A thumb switches a pocket hardness tester on through a 9.2 mm hole in its end wall, and this part passes the push to a small side-push switch without letting a hard press crush it. Measured from the wall's inner face, the guard ring round the hole ends 2.4 mm outward; inward, the switch's 1.5 mm plunger starts at 2 mm, 1.65 mm above the hole's axis, and two fixed stops stand at 1.6 mm, one from 3 mm below the axis and one from 3.3 mm above it. The switch needs 1.6 N and moves 0.2 mm, the part must not fall out of the hole, and 3,000 a year are needed.

The difficulty is overtravel: the switch bottoms after 0.2 mm, but a stop is hard to set that closely among moulded parts. The button is therefore moulded in a soft TPE, of 80 Shore A. It crosses a 0.1 mm gap, clicks the switch by 0.3 mm, and its stem then gives for another 0.3 mm until the flange meets the stops. A rigid button would never reach them, and the switch would take the whole thumb force. A much softer grade fails the other way: with the 1.5 mm plunger sunk 0.3 mm into it, 80 Shore A (about 9.4 MPa) pushes back with some 1.5 × 9.4 / 0.75 × 0.3 = 5.6 N, but 40 Shore A (about 1.7 MPa) with only 1 N, so the flange would meet the stops before the switch clicked.

The stem is 5 mm across because the plunger sits off the axis: its far edge is at 1.65 + 0.75 = 2.4 mm, just inside the stem's 2.5 mm radius. The same stem still passes between the two stops.

A 10.5 mm flange, 0.9 mm thick, overlaps the hole by 0.65 mm all round and keeps the button in. The 8.8 mm head has 0.2 mm of clearance each side. It stands only 0.1 mm above the guard ring, so a flat surface hardly presses it, and a shallow dish shows the thumb where to push.

The model, in CadQuery:

```python
"""Power button.

z = 0 is the flange's inner face, 1 mm inward of the wall's inner face; +Z points out of the case.
The X figures run along the case toward its end wall, whose outer face is at END_X.
"""

import cadquery as cq

END_X = 152
WALL = 2
BUTTON_D = 8.8
GUARD_H = 0.4
SIDE_SWITCH_X = 146
SIDE_SWITCH_REACH = 2
BUTTON_FLANGE_D = 10.5
BUTTON_FLANGE_L = 0.9
STEM_D = 5
BUTTON_FLANGE_X = END_X - WALL - 0.1 - BUTTON_FLANGE_L
POWER_L, POWER_DISH = END_X + GUARD_H + 0.1 - BUTTON_FLANGE_X, 0.5
POWER_STEM_L = BUTTON_FLANGE_X - SIDE_SWITCH_X - SIDE_SWITCH_REACH - 0.1


def dish(d, depth, x, z):
    """The ball that leaves a hollow d across in a face at the height z."""
    radius = (d * d / 4 + depth * depth) / (2 * depth)
    return cq.Workplane("XZ", origin=(x, 0, z - depth + radius)).sphere(radius)


button = (
    cq.Workplane("XY")
    .circle(BUTTON_FLANGE_D / 2)
    .extrude(BUTTON_FLANGE_L)
    .faces(">Z")
    .workplane()
    .circle(BUTTON_D / 2)
    .extrude(POWER_L - BUTTON_FLANGE_L)
    .faces(">Z")
    .edges()
    .fillet(0.5)
    .cut(dish(BUTTON_D - 2, POWER_DISH, 0, POWER_L))
)

# bears on the switch, and gives 0.3 once it has clicked
stem = cq.Workplane("XY").circle(STEM_D / 2).extrude(-POWER_STEM_L)

result = button.union(stem)
```
